The stator core of a six-pole servo motor is a bonded stack, 48 mm long within 0.25 mm, and this is its single sheet. The stack is shrunk into a 44 H7 aluminium bore and must still grip when 80 K warmer. Inside it turns a 23 mm rotor with an air gap of 0.4 mm, at 3000 rpm, so the field alternates at 150 Hz. Nine coils, one on each tooth, are wound in place by a needle that needs a 1.3 mm lane, past a 0.2 mm film on each side of the slot. We need 38,400 sheets a year, 96 to a motor.

At 38,400 a year a progressive die pays, and 96 sheets in 48 mm make each one 0.5 mm thick. M400-50A is a stock grade of that thickness and suits 150 Hz. Sheets only 0.003 mm off would put 96 of them 0.29 mm out, and stock varies by more than that, so a sheet is added or left out until the bonded stack has its length within 0.25 mm.

The rim is 44.08 mm, so the stack is 0.08 mm over its bore. At 80 K aluminium outgrows steel by 44 x 11e-6 x 80 = 0.04 mm, which leaves half the grip in a bore of 44.00 mm. H7 lets the bore reach 44.025 mm: there the grip is 0.055 mm cold and 0.015 mm when 80 K warmer, so the stack still holds, but with little to spare. The inner bore is 23 + 2 x 0.4 = 23.8 mm. Rim and bore are cut at one station, so they run true to each other.

The slot mouth is 1.8 mm: less two films of 0.2 mm, the needle has 1.4 mm. The teeth are 4.4 mm wide. Each tooth's flux splits two ways behind it, so the back needs at least 2.2 mm; it has 2.7 mm at its thinnest. Slot corners are rounded by 0.5 mm and the lips by 0.2 mm, which spares punch and film.

The part in FreeCAD (millimetres):

```python
"""Lamination."""

import math
import FreeCAD as App
import Part
from FreeCAD import Vector

SHRINK_GRIP = 0.08  # the stack over the housing's H7 bore, which is heated to 160 C; a rise of 80 K in service takes 0.04 of it
HOUSING_BORE = 44
SLOTS = 9
SHEET_T = 0.5
STATOR_D, STATOR_BORE = HOUSING_BORE + SHRINK_GRIP, 23.8
TOOTH_W, SHOE_AT, YOKE_AT, SLOT_BACK, SLOT_MOUTH, SLOT_R, LIP_R = 4.4, 12.6, 18.4, 19.3, 1.8, 0.5, 0.2


def polar(r, angle, side=0):
    """The point r out at that angle, and side to the left of it."""
    c, s = math.cos(math.radians(angle)), math.sin(math.radians(angle))
    return (r * c - side * s, r * s + side * c)


def along_shoe(inset, y):
    """In the slot about +x, on its -y side: the point at y that lies inset behind the shoe."""
    x0, y0 = polar(SHOE_AT + inset, -180 / SLOTS)
    return (x0 + (y - y0) * math.tan(math.radians(180 / SLOTS)), y)


def slot_corners(inset=0):
    """That side's corners, inset into the slot: (x, y, radius) at the lip, the shoe, the yoke and the slot's back."""
    half, back = 180 / SLOTS, SLOT_BACK - inset
    shoe, yoke = (polar(x, -half, TOOTH_W / 2 + inset) for x in (SHOE_AT + inset, YOKE_AT - inset))
    hollow = [shoe, yoke, (back, yoke[1] + (back - yoke[0]) / math.tan(math.radians(half)))]
    return [(*along_shoe(inset, inset - SLOT_MOUTH / 2), LIP_R + inset), *[(x, y, SLOT_R - inset) for x, y in hollow]]


def slot_line(start, inset=0):
    """Round a slot from its mouth at x = start to its mouth."""
    side = [(start, inset - SLOT_MOUTH / 2, 0), *slot_corners(inset)]
    return [*side, *[(x, -y, r) for x, y, r in side[::-1]]]


def rounded_polygon(corners):
    points = [Vector(x, y, 0) for x, y, r in corners]
    bends = []
    for i, (x, y, r) in enumerate(corners):
        p = points[i]
        if not r:
            bends.append([p])
            continue
        u = (points[i - 1] - p).normalize()
        v = (points[(i + 1) % len(points)] - p).normalize()
        half = u.getAngle(v) / 2
        setback = r / math.tan(half)
        middle = p + (u + v).normalize() * (r / math.sin(half) - r)
        bends.append([p + u * setback, middle, p + v * setback])
    edges = []
    for i, bend in enumerate(bends):
        edges.append(Part.LineSegment(bends[i - 1][-1], bend[0]).toShape())
        if len(bend) == 3:
            edges.append(Part.Arc(*bend).toShape())
    return Part.Face(Part.Wire(edges))


SLOT_PUNCH = slot_line(STATOR_BORE / 2 - 1)
d = STATOR_D
thickness = SHEET_T

slot = rounded_polygon(SLOT_PUNCH).extrude(Vector(0, 0, thickness))
slots = [slot.rotated(Vector(0, 0, 0), Vector(0, 0, 1), (i + 0.5) * 360 / SLOTS) for i in range(SLOTS)]

# the bore's seam lies in a slot's mouth, so that each tooth keeps one whole face
bore = Part.makeCylinder(STATOR_BORE / 2, thickness).rotated(Vector(0, 0, 0), Vector(0, 0, 1), 180 / SLOTS)
plate = Part.makeCylinder(d / 2, thickness).cut(bore).cut(slots)

result = plate.removeSplitter()
Part.show(result)
```
